- Crosses the back of a folding ladder and stops its top step level.
- Legs: two 25 mm round tubes, axes 438 mm apart, leaning 13 degrees. The bar is fixed to their rear faces.
- From above: the step's underside rests on it, reaching 187 mm each side of the middle. It presses with up to 1,640 N, mostly near its two ends, and with up to 1,430 N at one of them.
- From below: a steel hook near the middle pulls up with 300 N when someone stands on the step's front edge.
- Room: at most 15 mm behind the legs' rear faces, because the folded ladder has to be thin.
- Wiped with wet cloths. 60,000 a year.

The hook's pull in the middle bends the bar most simply: 300 × 438/4 = 33 N·m. A 16 x 1.2 tube has a section modulus of 192 mm³, so that is 171 MPa. With 1,430 N at one end of the step's contact, 32 mm from the leg's axis, it sees about 220 MPa. S355 covers both with a factor above 1.5. A round bar also gives the hook a smooth surface to slide over.

Brackets at the ends would add pieces. Instead the tube's ends are pressed shut into flats 18 mm long, which lie against the legs and take one rivet each. The flats stand upright, so their 24 mm width resists the step's load. The round part then sits partly between the legs and projects only 9.2 mm behind them.

Pressed ends don't seal, so a 4 mm hole underneath lets water out. It is 160 mm from the middle, away from the hook. But a load at that end of the step leaves a factor of only about 1.3 at the hole, so that needs a load test.

The model, in FreeCAD:

```python
"""Support bar. z = 0 is its middle, and y points up the legs."""

from math import pi
import FreeCAD as App
import Part
from FreeCAD import Vector

BAR_WALL = 1.2
LEG_Y = 219  # middle to a leg's axis
BAR, BAR_FLAT, BAR_END = 16, 18, 9  # support bar: tube, pressed end, end beyond the rivet
DRAIN, BAR_DRAIN_AT = 4, 160  # hole under the bar: diameter, and distance from the middle, far from the hook
HOLE = 6.4

# Along z; its pressed ends lie flat on the legs and are not cupped round them
flat_from = LEG_Y + BAR_END - BAR_FLAT
round_to = flat_from - 1.2 * BAR
wide = pi * (BAR - BAR_WALL) / 2 + BAR_WALL


def slot(length, diameter, z):
    """Round-ended outline at height z, long along y."""
    r = diameter / 2
    y = (length - diameter) / 2
    a, b = Vector(r, -y, z), Vector(r, y, z)
    c, d = Vector(-r, y, z), Vector(-r, -y, z)
    return Part.Wire([
        Part.LineSegment(a, b).toShape(),
        Part.Arc(b, Vector(0, y + r, z), c).toShape(),
        Part.LineSegment(c, d).toShape(),
        Part.Arc(d, Vector(0, -y - r, z), a).toShape(),
    ])


def other_end(shape):
    return shape.mirror(Vector(0, 0, 0), Vector(0, 0, 1))


def whole_bar(inset):
    ring = (BAR - 2 * inset + 0.01, BAR - 2 * inset)
    shut = (wide - 2 * inset, 2 * (BAR_WALL - inset))
    tube = Part.Face(slot(*ring, -round_to)).extrude(Vector(0, 0, 2 * round_to))
    pressed = Part.makeLoft([slot(*ring, round_to), slot(*shut, flat_from)], True, True)
    return tube.multiFuse([pressed, other_end(pressed)])


flat = Part.Face(slot(wide, 2 * BAR_WALL, flat_from)).extrude(Vector(0, 0, BAR_FLAT))
rivet_hole = Part.makeCylinder(HOLE / 2, BAR, Vector(-BAR / 2, 0, LEG_Y), Vector(1, 0, 0))
drain = Part.makeCylinder(DRAIN / 2, BAR, Vector(0, 0, -BAR_DRAIN_AT), Vector(0, -1, 0))

bar = whole_bar(0).multiFuse([flat, other_end(flat)])
bar = bar.cut(whole_bar(BAR_WALL - 0.01))
bar = bar.cut(rivet_hole).cut(other_end(rivet_hole)).cut(drain)

result = bar
Part.show(result)
```
